A camera mast must stand on two rails that run along a greenhouse robot's deck, and this base joins them; 50 a year. From the mast's axis, x across and y along, the 40 mm rails lie at x ±183 with M6 slot nuts, the deck 15 mm beneath has M6 points at (±146, ±168), and above stand a 40 × 80 mm column centred at (10, 27) with M8 threads at y 7 and 47 and 6 mm pins at (−5, −8) and (25, 62), its M6 corner brackets at (50, 47) and (−30, 47), and cover blocks with M4 threads at (±84.5, ±20). A 43 × 66 mm plug passes through at (−48, −14), and a 20 N side push 1,314 mm up may tilt the camera there by 1 mm at most.

Stiffness sets the thickness, not strength. The push gives 26 N m across a 366 mm span between the rails. Taken as a beam 190 mm wide, 10 mm of aluminium tilts the camera by about 0.95 mm; 6 mm would give 4.4. The plate is wider than that in the middle, which makes up for the plug's window.

The plate is a cross. A 406 × 190 mm bar covers both rails to their outer edges, and a 316 × 360 mm field reaches the four deck points, which steady it further along the vehicle. Leaving out the corners saves metal where nothing is fixed.

It is laser-cut from 6061 plate. The small holes are then drilled in a jig, as they set the column's place: two 6 mm holes for its pins, 9 mm for its bolts, and M6 threads for the brackets. The window is 48 × 72 mm, which lets the plug through with 2.5 mm to spare at its sides.

The part in CadQuery (millimetres):

```python
"""Mast foot."""

import cadquery as cq

SIDES = (-1, 1)
CLEAR = {3: 3.4, 4: 4.5, 5: 5.5, 6: 6.6, 8: 9}


def four(a, b):
    return [(s * a, t * b) for s in SIDES for t in SIDES]


RAIL_X = 183
MAST_X = 91
COVER_T = 1.5
FOOT, FOOT_WING = (316, 360, 10), (406, 190)
FOOT_BOLTS = four(RAIL_X, 72)
CORNER_BOLTS = four(146, 168)
MAST_LEAD = (-48, -14)
FOOT_WINDOW = (48, 72)
SPINE = (40, 80)
SPINE_X = 10
SPINE_V = 27
SPINE_SLOTS = [SPINE_V + s * SPINE[1] / 4 for s in SIDES]
SPINE_VOIDS = four(15, 35)
DOWEL_D = 6
SPINE_DOWELS = [(SPINE_X + x, SPINE_V + y) for x, y in SPINE_VOIDS[::3]]
SPINE_FOOT_BOLTS = [(SPINE_X, v) for v in SPINE_SLOTS]
GUSSET = (40, 35)
GUSSET_FOOT_BOLTS = [(SPINE_X + s * (SPINE[0] + GUSSET[0]) / 2, SPINE_SLOTS[1]) for s in SIDES]
COVER_BLOCK = (10, 90, 15)
BLOCK_FOOT_V = 20
COVER_BLOCK_X = MAST_X - COVER_T - COVER_BLOCK[0] / 2
COVER_BLOCK_SCREWS = four(COVER_BLOCK_X, BLOCK_FOOT_V)

window = (
    cq.Workplane("XY")
    .center(*MAST_LEAD)
    .rect(*FOOT_WINDOW)
    .extrude(-FOOT[2])
    .edges("|Z")
    .fillet(6)
)

result = (
    cq.Workplane("XY")
    .rect(*FOOT[:2])
    .extrude(-FOOT[2])
    .union(cq.Workplane("XY").rect(*FOOT_WING).extrude(-FOOT[2]))
    .edges("|Z")
    .fillet(6)
    .cut(window)
    .faces(">Z")
    .workplane(origin=(0, 0, 0))
    .pushPoints(FOOT_BOLTS + CORNER_BOLTS)
    .hole(7)
    .pushPoints(SPINE_FOOT_BOLTS)
    .hole(CLEAR[8])
    .pushPoints(COVER_BLOCK_SCREWS)
    .hole(CLEAR[4])
    .pushPoints(GUSSET_FOOT_BOLTS)
    .hole(6)
    .pushPoints(SPINE_DOWELS)
    .hole(DOWEL_D)
)
```
